One lever per breaker pole holds the latch and lets go when either release pushes it. Sizes are from its pivot: x forward, y up, z from the pole's middle.

- Pivot: 2 mm pin, hub room z 3.1 to 7.55.
- Latch nose: z −1.9 to 0.76, held at radius 7.7, 17° above forward. It overlaps 0.9 mm and presses toward the pivot with 4 N.
- Bimetal, z ±2.2: its underside, at (−6.6, −4.9), pushes down and slightly forward.
- Striker, 1.8 mm round, z 0: comes down 2.9 mm from (−10.2, 9.9).
- After freeing the latch, the lever knocks down the live contact arm, whose edge is at (−11.6, 5.0), z ±0.76.
- A 2.2 mm post at (−4.7, −0.5) limits its turn to 13°.
- A 2.4 × 3 mm key, 4.6 below the pivot, ties it rigidly to the other pole's lever.
- Return spring: 5 mm inside, from z 5.2, hooked at radius 5.5, 135°.
- Insulates 400 V; 400,000 a year.

The lever touches live metal in its own pole and is tied to the other, so it must insulate. PBT-GF30 V0 does, and is stiff enough to pass on small movements. It is moulded with the pull along the pivot.

A 1.8 mm plate turns beside the other parts, at z 3.2 to 5. Catch, striker pad and bimetal finger reach inward from it to the pole's middle, where their partners lie.

The catch ends in an arc about the pivot. The latch's 4 N therefore points at the pivot, and neither opens the catch nor locks it. A turn of 0.9 / 7.7 rad, about 6.7 degrees, frees the latch.

The heel under the striker pad reaches the contact arm only after about 12 degrees, so the latch is always free before the blow.

Two of the lever's arms meet the post and so set the 13 degrees. The key's hole is 0.05 mm undersize, in a boss 3 mm thick, because slack there would delay the other pole. A peg holds the return spring's leg.

The model, in CadQuery:

```python
"""Trip lever. Rests against the carrier's post, which carries it along as the pole opens: so the trip pin unlatches the other pole.

The striker hits its pad; once the catch is free, the heel under the pad knocks the contact arm open."""

from math import atan2, cos, degrees, dist, hypot, radians, sin, sqrt
import cadquery as cq


def polar(r, angle, centre=(0, 0)):
    return centre[0] + r * cos(radians(angle)), centre[1] + r * sin(radians(angle))


def heading(a, b):
    return degrees(atan2(b[1] - a[1], b[0] - a[0]))


DRAFT = 0.6
RUN = 0.1
PIVOT = (42.5, 34)
LATCH_PIN = (52.2, 28.6)
PIN_D = 2
HUB_R = 2.2
HUB_Z = 7.4
NOSE_L = 8
BITE = 0.9
CATCH_R = sqrt(dist(PIVOT, LATCH_PIN) ** 2 - NOSE_L**2)
CATCH_WAY = heading(PIVOT, LATCH_PIN) + degrees(atan2(NOSE_L, CATCH_R))
TRIP_Z = (3.2, 5)
TRIP = 13
POST, POST_R = (-4.7, -0.5), 1.1  # on the carrier: stop of contact arm and trip lever
FINGER, FINGER_R, PAD, HEEL, HEEL_R = (-6.2, -6), 0.9, (-9.3, 8), (-10.2, 8), 0.7  # on the trip lever, for bimetal, striker and contact arm
TIE_R = 4.6
TIE_WAY = -90
TIE_T = 2.4
TIE_KEY = 3
TIE_Z = 2
TIE_FIT = 0.05
PEG_R = 0.8
TRIP_PEG = polar(5.5, 135)


def disc(centre, r):
    return cq.Sketch().push([centre]).circle(r).reset()


def bar(a, b, r):
    """A sketch with round ends about a and b."""
    middle = ((a[0] + b[0]) / 2, (a[1] + b[1]) / 2)
    return cq.Sketch().push([middle]).slot(dist(a, b), 2 * r, angle=heading(a, b)).reset()


def tie_block(start):
    """The rounded block around the tie, from this distance off the pivot outward."""
    end = TIE_R + 2.4
    return (
        cq.Sketch()
        .push([polar((start + end) / 2, TIE_WAY)])
        .rect(end - start, 5.4, angle=TIE_WAY)
        .reset()
        .vertices()
        .fillet(0.8)
        .reset()
    )


def prism(sketch, z0, z1, lean=DRAFT):
    """The sketch extruded from z0 to z1, narrowing toward z1 by the draft."""
    return cq.Workplane("XY", origin=(0, 0, z0)).placeSketch(sketch).extrude(z1 - z0, taper=lean)


def slab(sketch, z0, z1):
    return prism(sketch, z0, z1, 0)


(low, top), off, (x, y) = TRIP_Z, hypot(*POST), HEEL
lower = off * sin(radians(heading((0, 0), FINGER) - heading((0, 0), POST))) - POST_R
upper = off * sin(radians(heading((0, 0), POST) + 360 - heading((0, 0), PAD) - TRIP)) - POST_R

# the pad, and the heel that rounds off below it
pad = (
    cq.Sketch()
    .push([((x - HEEL_R - 6.6) / 2, (8.3 + 9.6) / 2)])
    .rect(-6.6 - (x - HEEL_R), 9.6 - 8.3)
    .reset()
    .vertices(">X or >Y")
    .fillet(0.4)
    .reset()
)
heel = bar((x, y), (x, y + 0.6), HEEL_R)

catch_low = (sqrt(CATCH_R**2 - (BITE / 2) ** 2), -BITE / 2)
catch_high = (sqrt(CATCH_R**2 - 1.6**2), 1.6)
catch = (
    cq.Sketch()
    .segment((HUB_R + 0.4, -BITE / 2), catch_low)
    .arc(catch_low, (CATCH_R, 0.0), catch_high)
    .segment(catch_high, (HUB_R + 0.4, 1.6))
    .close()
    .assemble()
    .moved(cq.Location((0, 0, 0), (0, 0, 1), CATCH_WAY))
)
key = (
    cq.Sketch()
    .push([polar(TIE_R, TIE_WAY)])
    .rect(TIE_T - TIE_FIT, TIE_KEY - TIE_FIT, angle=TIE_WAY)
    .reset()
)

# plate
lever = (
    slab(disc((0, 0), 3), low, top)
    .union(slab(bar((0, 0), polar(-0.7, heading((0, 0), FINGER), FINGER), lower), low, top))
    .union(slab(bar((0, 0), PAD, upper), low, top))
    .union(slab(tie_block(0), low, top))
    .union(slab(pad, low, top))
    .union(slab(heel, low, top))
    .union(slab(catch, low, top))
)

# below the plate
lever = (
    lever.union(prism(catch, low, -1.8))
    .union(prism(pad, low, -1.5).union(prism(heel, low, -1.5)))
    .union(prism(disc(FINGER, FINGER_R), low, -2))
    .union(slab(tie_block(HUB_R + 0.2), low, TIE_Z))
)

# above the plate
lever = lever.union(prism(disc((0, 0), HUB_R), top, HUB_Z)).union(prism(disc(TRIP_PEG, PEG_R), top, 8.2))

# pivot bore and tie keyhole
lever = lever.cut(slab(disc((0, 0), PIN_D / 2 + RUN), 0, 10)).cut(slab(key, 0, 10))

result = lever
```
